Design the tyre for the two driven wheels of an indoor robot that weighs about 14 kg.

- The rim is a plain nylon cylinder, 68 in diameter and 25 wide, without flanges.
- The axle runs 40 above the floor.
- The motor gives 2 N m at peak.
- One wheel may carry up to 142 N, the whole weight with a shoe of 0.5 kg, when the robot's arm swings out to that side.
- The robot must climb square-edged door sills 15 high, on floors that may be wet and gritty.
- The housing around the wheel leaves 3.5 beyond the rim's outer face and 7.5 above the tyre.

Yearly need: 200.

The axle height fixes the outside at 80, and the rim leaves 6 mm of rubber. Natural rubber grips well and stands the tearing at a sill's edge.

A smooth tyre would have only friction at that edge, so the tread has 24 half-round grooves, 4 wide and 2 deep, about 10.5 apart. Their edges can hook onto the sill, and 4 mm of rubber remains beneath them.

The grooves run straight across, parallel to the axle. That suits a two-part press mould that opens along the axle and needs no slides, a modest tool for 200 tyres a year. Chamfers of 1.5 ease both outer edges.

The tyre is as wide as the rim and is glued to it. At 2 N m the joint carries 2 / 0.034 = 59 N over some 5,300 mm², about 0.01 MPa, so the bore stays plain, without ribs or keys.

The model, in build123d:

```python
"""Tyre, lying flat: the axle is the z axis, and the rim's inner face is at z = 0."""

import math
from build123d import *

WHEEL_D = 80
WHEEL_W = 25
RIM_D = 68
ADD = Mode.ADD
CUT = Mode.SUBTRACT
ORIGIN = [(0, 0)]
PLAN = Plane.XY
FRONT = Plane.XZ  # sketches in (x, z) rise along -y


def polar(r, degrees):
    return r * math.cos(math.radians(degrees)), r * math.sin(math.radians(degrees))


def ring(pcd, count, start=0, at=(0, 0)):
    """The points of a bolt circle."""
    return [(at[0] + x, at[1] + y) for x, y in (polar(pcd / 2, start + 360 * k / count) for k in range(count))]


def pad(sketch, start, end, mode=ADD, on=PLAN):
    """Extrudes a sketch between two heights over a plane."""
    extrude(on.offset(min(start, end)) * sketch, abs(end - start), dir=on.z_dir, mode=mode)


def rounds(d, start, end, at=ORIGIN, mode=ADD, on=PLAN):
    with BuildSketch() as circles:
        with Locations(*at):
            Circle(d / 2)
    pad(circles.sketch, start, end, mode, on)


def holes(d, start, end, at=ORIGIN, on=PLAN):
    rounds(d, start, end, at, CUT, on)


def outline(corners):
    """A polygon; a third number rounds that corner."""
    with BuildSketch() as shape:
        Polygon(*[c[:2] for c in corners], align=None)
        for x, y, r in (c for c in corners if len(c) == 3):
            fillet(shape.vertices().sort_by_distance((x, y, 0))[0], r)
    return shape.sketch


def chamfered(profile):
    """The (radius, z) points of a turned profile; a third number chamfers that corner."""
    points = []
    for k, corner in enumerate(profile):
        here = Vector(corner[:2])
        sides = [Vector(profile[(k + step) % len(profile)][:2]) - here for step in (-1, 1)]
        spots = [here + side.normalized() * corner[2] for side in sides] if len(corner) == 3 else [here]
        points += [(round(p.X, 4), round(p.Y, 4)) for p in spots]
    return points


def turned(profile, mode=ADD, on=PLAN):
    revolve(on * (FRONT * outline(chamfered(profile))), Axis(on.origin, on.z_dir), mode=mode)


with BuildPart() as tyre:
    turned([(RIM_D / 2, 0), (WHEEL_D / 2, 0, 1.5), (WHEEL_D / 2, WHEEL_W, 1.5), (RIM_D / 2, WHEEL_W)])
    holes(4, 0, WHEEL_W, ring(WHEEL_D, 24, 7.5))  # tread

result = tyre.part
```
